On each side of a drone's landing gear two parallel legs stand 168 mm apart, axis to axis. They are 14 × 1.5 mm tubes. This part ties them together and carries one end of a payload rail.

Measure from midway between the legs. At each leg a moulded fitting closes round a 14 mm tube. It has two opposed pegs, 3.8 mm thick, 20 mm from the leg's axis. They point square to the plane of the two legs and reach in to 5.2 mm from the tube's axis. A clamp with a 14.1 mm bore, 20 mm wide, slides along to 29 mm behind the middle and is pinched there. It holds the rail square across this tube and 30 mm above it, axis to axis.

In a hard landing the legs spread, and the rail pulls on that clamp with 410 N sideways and 50 N down. Exposed to rain and mud. We build 300 a year.

Both fittings and the clamp want a 14 mm round, so I use drawn tube in 6061, sawn, drilled in a jig and anodised. The 14 × 1.5 mm size is the one already used for the legs.

The length is 153 mm. Each end then stops 0.5 mm short of the leg's surface, which is 77 mm from the middle, so the tube never holds the legs apart.

Two 4.2 mm cross holes, 64 mm either side of the middle, take the pegs with 0.4 mm of play. They go right through, since there is a peg on each side, and they fix the tube lengthwise and in rotation.

Between the pegs, 410 N at the clamp bends the tube with 410 × 35 × 93 / 128 = 10,400 N·mm. On 167 mm³ that is 62 MPa. The rail lies 30 mm higher, so its pull can also twist the tube, with up to 410 × 30 = 12,300 N·mm. On 334 mm³ that is 37 MPa of shear. Together they come to √(62² + 3 × 37²) = 89 MPa, well below the 240 MPa at which 6061-T6 yields. The clamp grips by friction and needs no hole.

CAD program (FreeCAD, mm):

```python
"""Brace, along Z from one end at z = 0: the middle between the legs is at z = 76.5. The holes for the pegs run along Y."""

import FreeCAD as App
import Part
from FreeCAD import Vector

GEAR_D, GEAR_WALL = 14, 1.5
LEG_X = 84
PEG_AT = 20
GEAR_HOLE = 4.2
BRACE_L = 153


def tube(d, wall, length):
    """A length of tube along Z."""
    return Part.makeCylinder(d / 2, length).cut(Part.makeCylinder(d / 2 - wall, length))


def peg_holes(length, half_span, angle):
    """Cross holes (along the tube, angle) in a tube that lies between two legs."""
    return [(round(length / 2 + s * (half_span - PEG_AT), 1), angle) for s in (1, -1)]


BRACE_HOLES = peg_holes(BRACE_L, LEG_X, 90)

stock = tube(GEAR_D, GEAR_WALL, BRACE_L)
drilled = stock
for z, angle in BRACE_HOLES:
    axis = App.Rotation(Vector(0, 0, 1), angle).multVec(Vector(1, 0, 0))
    drilled = drilled.cut(Part.makeCylinder(GEAR_HOLE / 2, 2 * GEAR_D, Vector(0, 0, z) - axis * GEAR_D, axis))

result = drilled
Part.show(result)
```
